A press may close its mould only once the ejector plates are back, so a part on the moving set must press a limit switch as they come home. It is fixed to the end face of a 20 mm thick plate that moves 30 mm up and down; from the middle of that thickness, the switch's 7 mm plunger stands on an axis 14 mm out from the face, with its free tip 5.5 mm below the middle when the plate is home. The plunger trips after 1.5 mm, which must happen within the last 1 mm of the plate's return, and bottoms at 5 mm. One is needed per mould, ten a year.

A round bar works whichever way it is turned, so the striker needs no key or flat to line it up. I saw and face it from 16 mm C45 and drill a 6.6 mm hole through it for one M6 screw into the plate's end.

The diameter sets the switch. The bar's underside lies 8 mm below the middle of the plate, so it presses the plunger 8 − 5.5 = 2.5 mm at home. That is 1 mm past the trip point and 2.5 mm short of the bottom. It also leaves 2 mm of plate above and below the bar.

The trip then comes just 1 mm from home, with nothing to spare, and the 6.6 mm hole lets the bar sit (6.6 − 6) / 2 = 0.3 mm off centre on its screw. If it sits low, the switch trips 1.3 mm from home, which is too early. So the bar must be pushed up, away from the plunger, while the screw is tightened: it then presses the plunger 2.2 mm and trips it 0.7 mm from home.

At 33 mm long it covers the plunger, which ends 17.5 mm from the face, with 15.5 mm to spare. The load is only the plunger's spring.

CAD program (CadQuery, mm):

```python
"""Striker."""

import cadquery as cq

CLEAR = {5: 5.5, 6: 6.6, 8: 9, 10: 11, 12: 13.5}
STRIKER_D = 16
STRIKER_L = 33


def plain(d, length, edge=0.5):
    return cq.Workplane("XY").circle(d / 2).extrude(length).faces(">Z").edges().chamfer(edge)


striker = plain(STRIKER_D, STRIKER_L).faces(">Z").workplane().hole(CLEAR[6])

result = striker
```
